Ten hinge ends on a robot hand need a cover that keeps dirt out of the bearing and stops the hinge pin from walking out.

Take the lug's outer face as datum. It is flat out to 14.2 mm in diameter. In its middle sits a flanged bearing, 11.2 mm across, that stands 0.3 mm proud and must turn freely. The pin ends 0.6 mm below the bearing's outer face. Toward the fingertip the lug lies in a round pocket 15.6 mm wide, whose rim, the finger's side, is 1.2 mm above the datum. The pocket's wall follows only about a quarter of the lug's edge; the rest is open. Fingers pass close to each other there, so stay within 0.4 mm of that side and leave nothing that catches. The cover has to come off for repairs and go on again. Loads are only light touches. That makes 500 a year.

It is a plain disc with a recess, and 500 small pieces fill the gaps in a powder bed, so I sinter it in PA12 with the outer face down, where the skin is smoothest.

The disc is 14.8 mm across, which leaves 0.4 mm to the pocket's wall. It is 1.4 mm thick, so it stands only 0.2 mm out of the finger's side, and its outer edge is rounded by about 0.5 mm so that a passing finger doesn't catch.

The recess is 11.4 mm wide and 0.6 mm deep. The proud bearing flange centres the cap in it, with 0.3 mm left above the flange so that nothing rubs. A floor of 0.8 mm remains, and the pin can't get past it.

Outside the recess a flat ring, 1.4 mm wide, rests on the lug. It takes a peelable adhesive, so the cap can be lifted off and used again.

The part in FreeCAD (millimetres):

```python
"""Large cap."""

import FreeCAD as App
import Part
from FreeCAD import Vector

MF104_FLANGE = 11.2
MCP_RADIUS = 7.5
BEARING_PROUD = 0.3  # the flange stands proud and centres the cap
GAP = 0.3
CAP_T = 1.4

cap = Part.makeCylinder(MCP_RADIUS - 0.1, CAP_T)
top_edges = [e for e in cap.Edges if e.CenterOfMass.z > CAP_T - 0.01]
cap = cap.makeFillet(CAP_T / 3, top_edges)
cap = cap.cut(Part.makeCylinder(MF104_FLANGE / 2 + 0.1, BEARING_PROUD + GAP))

result = cap
Part.show(result)
```
